A belt drive on a crawler needs a fixed wall on its inner side, inside a removable cover.

Datum: the input shaft's axis; x forward, z up, mm.

- Shaft: 35 diameter.
- Four M8 fixings: x 73 and 508, each at z -138 and 150.
- Clutch arm: pivot end 16 diameter at (108, 120). An M10 screw tip at radius 140 and a 22 stud head at radius 270 swing from 30 degrees below level to 5 above, and pass through the wall.
- Cover: 2 thick. Outside corners with radii: (898, -214) R105, (898, -24) R105, (443, 200) R180, (318, 200) R100, (-130, 140) R140, (-130, -139) R130. It slips over the wall's edge.
- A fixed plate in the same plane takes over ahead of (639, -200), (643, -120), (688, -24) and (786, 3).
- Flywheel: 370 diameter, centred near (788, -125), its face 6 inboard of the wall. It closes the guard beyond the fixed plate.
- Load: the cover's weight, a person leaning.
- Mud, vibration. 200 a year.

This is a flat wall with many openings and little load, so one laser-cut sheet does it. I take 2 mm S235; the four fixings hold it flat.

The edge follows the cover's outline 3.5 mm inside it: 2 mm for the cover's sheet and 1.5 mm of play, so the cover slips on even if its welding has pulled it slightly. At the front the sheet is cut back along the fixed plate and ends at x 748, where the flywheel closes the guard. That leaves 6 mm between sheet and flywheel. The blank is about 874 × 388 mm.

Each opening is only as large as its moving part needs. The shaft gets a 43 mm hole, 4 mm clear all round. The pivot end gets 26 mm. The clutch's swing gets two curved slots about the pivot, 18 mm wide for the M10 screw and 30 mm for the stud head, each 4 mm clear per side. They cover the whole 35 degrees. The fixing holes are 9 mm.

CAD program (OpenSCAD, mm):

```openscad
/*
Belt guard back. The cover slips over its edge. It ends at the fixed plate, from where the flywheel closes the guard.
Drawn in the machine's side view: x forward, y up, with the input shaft's axis at (142, 620).
*/

$fn = 360;

CROSS_X = [205, 650];
STAND_X = 215;
CLUTCH = [250, 740];
CLUTCH_ARM = 270;
CLUTCH_LEVER = 140;
CLUTCH_TURN = -5;
// the arm at the ends of its cylinder's stroke; it rises as the belts wear
CLUTCH_DROP = 25;
CLUTCH_RISE = 10;

INPUT = [142, 620];
COVER_T = 2;
BELT_GUARD = [[1040, 406, 105], [1040, 596, 105], [585, 820, 180], [460, 820, 100], [12, 760, 140], [12, 481, 130]];
STANDOFFS = [for (x = [STAND_X, CROSS_X[1]], y = [482, 770]) [x, y]];
STANDOFF_HOLE = 9;
BELT_BACK_PLAY = 1.5;
BELT_BACK_CUT = [[776, 400], [780, 502, 100], [826, 600, 60], [890, 618, 5], [890, 700], [1050, 700], [1050, 400]];
INPUT_HOLE = 43;
CLUTCH_HOLE = 26;
CLUTCH_SLOTS = [[CLUTCH_LEVER, 18], [CLUTCH_ARM, 30]];  // radius, width

function xy(p) = [p[0], p[1]];
function unit(v) = v / norm(v);
function polar(r, a) = r * [cos(a), sin(a)];

// The points of one corner, on an arc if it has a radius.
function corner(before, here, after) =
    len(here) < 3 ? [here] :
    let (
        p = xy(here),
        r = here[2],
        u = unit(xy(before) - p),
        v = unit(xy(after) - p),
        half = acos(u * v) / 2,
        centre = p + unit(u + v) * r / sin(half),
        first = p + u * r / tan(half) - centre,
        start = atan2(first[1], first[0]),
        sweep = -sign(cross(u, v)) * (180 - 2 * half),
        steps = ceil(abs(sweep) * $fn / 360)
    )
    [for (i = [0 : steps]) centre + polar(r, start + sweep * i / steps)];

// A face through corners [x, y], or [x, y, radius] where they are rounded.
module outline(points) {
    n = len(points);
    polygon([
        for (i = [0 : n - 1])
            each corner(points[(i + n - 1) % n], points[i], points[(i + 1) % n])
    ]);
}

// A slot with round ends along an arc about the origin.
module arc_slot(r, width, from, to) {
    steps = ceil((to - from) * $fn / 360);
    polygon([
        for (i = [0 : steps]) polar(r + width / 2, from + (to - from) * i / steps),
        for (i = [steps : -1 : 0]) polar(r - width / 2, from + (to - from) * i / steps)
    ]);
    for (a = [from, to])
        rotate(a) translate([r, 0]) circle(d = width);
}

linear_extrude(COVER_T)
    difference() {
        offset(delta = -(COVER_T + BELT_BACK_PLAY)) outline(BELT_GUARD);
        outline(BELT_BACK_CUT);

        translate(CLUTCH) {
            circle(d = CLUTCH_HOLE);
            for (s = CLUTCH_SLOTS)
                arc_slot(s[0], s[1], CLUTCH_TURN - CLUTCH_DROP, CLUTCH_TURN + CLUTCH_RISE);
        }
        translate(INPUT) circle(d = INPUT_HOLE);
        for (p = STANDOFFS)
            translate(p) circle(d = STANDOFF_HOLE);
    }
```
